A toothed belt 16 mm wide runs on a small pulley and must not walk off its front end. This piece stops it. Positions run forward from the front end of the pulley's teeth.

- Pulley: 27.8 mm over the teeth, with a spigot 19.04 mm across that stands 2 mm forward.
- A clamping plate, 21 mm across, is screwed against the spigot's end at +2.
- The pulley, with this piece on it, must pass through a 36 mm bore when the drive is fitted.
- The belt's edge rubs on it lightly, in both directions of travel, at up to 120 rpm.
- Dusty indoor air.
- 400 needed a year.

The piece has to guide a belt edge and still pass a 36 mm hole. Its rim is 34.5 mm across, which leaves 0.75 mm a side and stands 3.35 mm above the teeth.

The belt side is a shallow cone, from 27.8 mm at the teeth to 34.5 mm over 0.75 mm of length. A belt that drifts forward meets a slope instead of a sharp rim.

The 19 mm bore presses onto the 19.04 mm spigot, with a chamfer on the belt side to start it. A 23 mm boss brings the length at the bore to 2 mm, flush with the spigot's end, so the 21 mm clamping plate also bears on the boss and the press fit isn't alone in holding it. The rim is 1.5 mm thick at its root and 0.75 mm at its edge.

It is turned from free-cutting steel with the belt side outward, parted to length and zinc-plated.

The part in build123d (millimetres):

```python
"""Pulley flange."""

import math
from build123d import *

LEAD_IN = 0.4
PULLEY_D = 27.8
SPIGOT_D = 19
SPIGOT_L = 2
RIM_D, RIM_T, BOSS_D = 34.5, 1.5, 23
PULLEY_FLANGE = ([(BOSS_D, SPIGOT_L), (BOSS_D, RIM_T), (RIM_D, RIM_T), (RIM_D, RIM_T / 2), (PULLEY_D, 0)],
                 [(SPIGOT_D, SPIGOT_L), (SPIGOT_D, 0, LEAD_IN)])
ENCODER_D = 79


def chamfered(outline, before, after):
    """The outline with its chamfers as points; before and after are the diameters at which its end faces stop."""
    corners = [(before, outline[0][1]), *outline, (after, outline[-1][1])]
    points = []
    for last, corner, following in zip(corners, corners[1:], corners[2:]):
        d, z = corner[:2]
        for other in (last, following) if len(corner) > 2 else ():
            share = corner[2] / math.hypot((other[0] - d) / 2, other[1] - z)
            points.append((d + (other[0] - d) * share, z + (other[1] - z) * share))
        if len(corner) == 2:
            points.append((d, z))
    return points


def contours(turned):
    outside, inside = turned
    return chamfered(outside, 0, 0), chamfered(inside, 2 * ENCODER_D, 2 * ENCODER_D) if inside else []


def half_section(turned):
    outside, inside = contours(turned)
    back = ([] if inside and inside[-1][0] else [(0, outside[-1][1])]) + (inside[::-1] or [(0, outside[0][1])])
    with BuildSketch(Plane.XZ) as section:
        with BuildLine():
            Polyline([(d / 2, z) for d, z in outside + back], close=True)
        make_face()
    return section.sketch


turned = PULLEY_FLANGE

with BuildPart() as piece:
    revolve(half_section(turned), Axis.Z)

result = piece.part
```
